A small indoor robot car carries each wheel gearbox under its chassis plate. This part clamps one side of a gearbox; a second clamp takes the other side.

Datum: the midpoint between two M3 screws that cross the gearbox, one 17.5 mm above the other.

- The plate is 3 mm thick, with its underside 11.5 mm above the datum. A slot of 13.3 x 3.3 mm, its long side fore and aft, is centred over the datum in that direction; sideways, its middle lies 1.5 mm outside the gearbox's side.
- The part goes in from above, before the gearbox, and must stay there unaided.
- It lies flat on the gearbox's side. On some sides a round nub, 4 mm across and 1.6 mm high, stands 8.6 mm in front of the datum. The part should use it to line up the holes.
- With a wheel held still, the gearbox twists with 0.078 N m, shared by both clamps.
- 8,000 are needed a year.

The part has to hang by itself and stay flat, so it is a T cut from 3 mm sheet, which drops into the 3.3 mm slot with 0.3 mm of play. I laser-cut it from acrylic: the outline needs no tool.

The body is 13 mm wide. That fits the slot, and puts the front edge 6.5 mm from the datum, where the nub's near edge is at 6.6 mm. Pushed against the nub, the holes line up within 0.1 mm. They are 3.4 mm across, to give the M3 screws some room.

The head is 18 mm wide and 4 mm high. It stands out 2.5 mm on each side of the body, so it rests on the plate with 2.35 mm at each end of the slot. The foot ends 5 mm below the lower screw's axis.

Half the twist, 39 N mm, bends a section of 13 x 3 mm: 39 / (3 x 13² / 6) = 0.5 MPa, which is very little for acrylic. The corners at the top and the foot are rounded to 2 mm.

The model, in FreeCAD:

```python
"""Motor holder, drawn lying down: y is up as fitted, and z runs through the sheet."""

import FreeCAD as App
import Part
from FreeCAD import Vector

M3_WIDE = 3.4
BOX_H = 23
BOLT_PITCH = 17.5
ACRYLIC = 3
HOLDER_W = 13
HOLDER_HEAD_W = 18
HOLDER_HEAD_H = 4
HOLDER_FOOT = 5


def tee(width, head):
    """Outline of what hangs by its head in a slot of the plate; the origin lies between the motor screws."""
    bottom = -BOLT_PITCH / 2 - HOLDER_FOOT
    top = head + HOLDER_HEAD_H
    points = [
        Vector(-width / 2, bottom, 0),
        Vector(width / 2, bottom, 0),
        Vector(width / 2, head, 0),
        Vector(HOLDER_HEAD_W / 2, head, 0),
        Vector(HOLDER_HEAD_W / 2, top, 0),
        Vector(-HOLDER_HEAD_W / 2, top, 0),
        Vector(-HOLDER_HEAD_W / 2, head, 0),
        Vector(-width / 2, head, 0),
    ]
    return Part.Face(Part.makePolygon(points + points[:1]))


def make_motor_holder():  # the outer one's front edge meets the gearbox's nub, which lines up the holes
    outline = tee(HOLDER_W, BOX_H / 2 + ACRYLIC)
    holder = outline.extrude(Vector(0, 0, ACRYLIC))

    # round the upright edges at the foot and at the top of the head
    rows = (-BOLT_PITCH / 2 - HOLDER_FOOT, BOX_H / 2 + ACRYLIC + HOLDER_HEAD_H)
    corners = [
        e for e in holder.Edges
        if abs(e.CenterOfMass.z - ACRYLIC / 2) < 0.01
        and any(abs(e.CenterOfMass.y - y) < 0.01 for y in rows)
    ]
    holder = holder.makeFillet(2, corners)

    holes = [
        Part.makeCylinder(M3_WIDE / 2, ACRYLIC + 2, Vector(0, y, -1))
        for y in (-BOLT_PITCH / 2, BOLT_PITCH / 2)
    ]
    return holder.cut(holes)


result = make_motor_holder()
Part.show(result)
```
